A folding platform stands upright at the back of a pallet stacker, and we need its frame. Nobody rides on it. For service it swings down 90° and must stop level. Heights are from the hinge axis, with the platform upright.

Two lugs on the truck carry it; their outer faces are 422 apart. Each takes a 16 mm shoulder screw at 0 and an M8 stowing screw at 90. A steel plug of 25.8, welded into the end of each leg, fills it up to 106, so that both screws bear on solid steel. The truck's deck has its underside 16 above the hinge and starts 22 ahead of it. The frame itself should stop against it. The truck's rear skirt stands 17 to 22 ahead of the hinge; ahead of each leg's lower end it has a slot 34 wide, from 67 below the hinge to 19 above.

Two flat plates, 458 wide, cover the frame front and rear from 118 to 567. On each outer side a small stay is held by two M4 screws, at 120 and 164. The whole platform weighs about 16 kg. Indoors; 100 a year.

One U of round tube makes both sides and the top without a joint. I take S235 tube of 32 × 3 and bend it over a mandrel to a 70 mm centre-line radius.

The 32 diameter comes from the stop. The legs run on 60 below the hinge, and when the platform swings down these tails go in under the deck. Half the tube is 16, just the height of the deck's underside above the hinge, so the platform comes to rest level.

The legs' centres are 454 apart, so their inner sides meet the lugs. Holes of 16.2 and 9 pass right through for the hinge and stowing screws. The platform's weight bends each leg by only about 14 MPa. The 3 mm wall also gives the stays' M4 screws four turns of thread, tapped in the outer side alone.

The part in FreeCAD (millimetres):

```python
"""Platform frame, upright. z = 0 is the floor, 184 below the hinge axis."""

import math

import FreeCAD as App
import Part
from FreeCAD import Vector

X = Vector(1, 0, 0)
SIDES = (-1, 1)
CLEAR = {3: 3.4, 4: 4.5, 5: 5.5, 6: 6.6, 8: 9, 10: 11, 12: 13.5, 16: 17.5}
HALF = 425
DECK_Z = 200
STEP_X = 227
STEP_TOP = 749
STEP_TUBE = 32
STEP_R = 70
STEP_T = 3
STEP_PIVOT_Z = DECK_Z - STEP_TUBE / 2
STEP_LOCK_Z = 274
STEP_TAIL = 60
STEP_BORE = 16.2
STEP_LOW = STEP_PIVOT_Z - STEP_TAIL
STAY_Z = 326
STAY_SCREWS = (-22, 22)


def holes(shape, d, points, depth, way):
    """The shape less cylinders from these points along way."""
    return shape.cut([Part.makeCylinder(d / 2, depth, Vector(*p), way) for p in points])


def sweep(radius, path):
    """A solid rod along path, from the foot of the left leg."""
    profile = Part.Wire(Part.makeCircle(radius, Vector(-STEP_X, 0, STEP_LOW)))
    return path.makePipeShell([profile], True, False)


bend_x = STEP_X - STEP_R
bend_z = STEP_TOP - STEP_R
mid = STEP_R * math.sqrt(0.5)
path = Part.Wire([
    Part.makeLine(Vector(-STEP_X, 0, STEP_LOW), Vector(-STEP_X, 0, bend_z)),
    Part.Arc(
        Vector(-STEP_X, 0, bend_z),
        Vector(-bend_x - mid, 0, bend_z + mid),
        Vector(-bend_x, 0, STEP_TOP),
    ).toShape(),
    Part.makeLine(Vector(-bend_x, 0, STEP_TOP), Vector(bend_x, 0, STEP_TOP)),
    Part.Arc(
        Vector(bend_x, 0, STEP_TOP),
        Vector(bend_x + mid, 0, bend_z + mid),
        Vector(STEP_X, 0, bend_z),
    ).toShape(),
    Part.makeLine(Vector(STEP_X, 0, bend_z), Vector(STEP_X, 0, STEP_LOW)),
])

part = sweep(STEP_TUBE / 2, path).cut(sweep(STEP_TUBE / 2 - STEP_T, path))
part = holes(part, STEP_BORE, [(-HALF, 0, STEP_PIVOT_Z)], 2 * HALF, X)
part = holes(part, CLEAR[8], [(-HALF, 0, STEP_LOCK_Z)], 2 * HALF, X)
for s in SIDES:
    part = holes(part, 4, [(s * STEP_X, 0, STAY_Z + z) for z in STAY_SCREWS], STEP_TUBE, X * s)

result = part.removeSplitter()
Part.show(result)
```
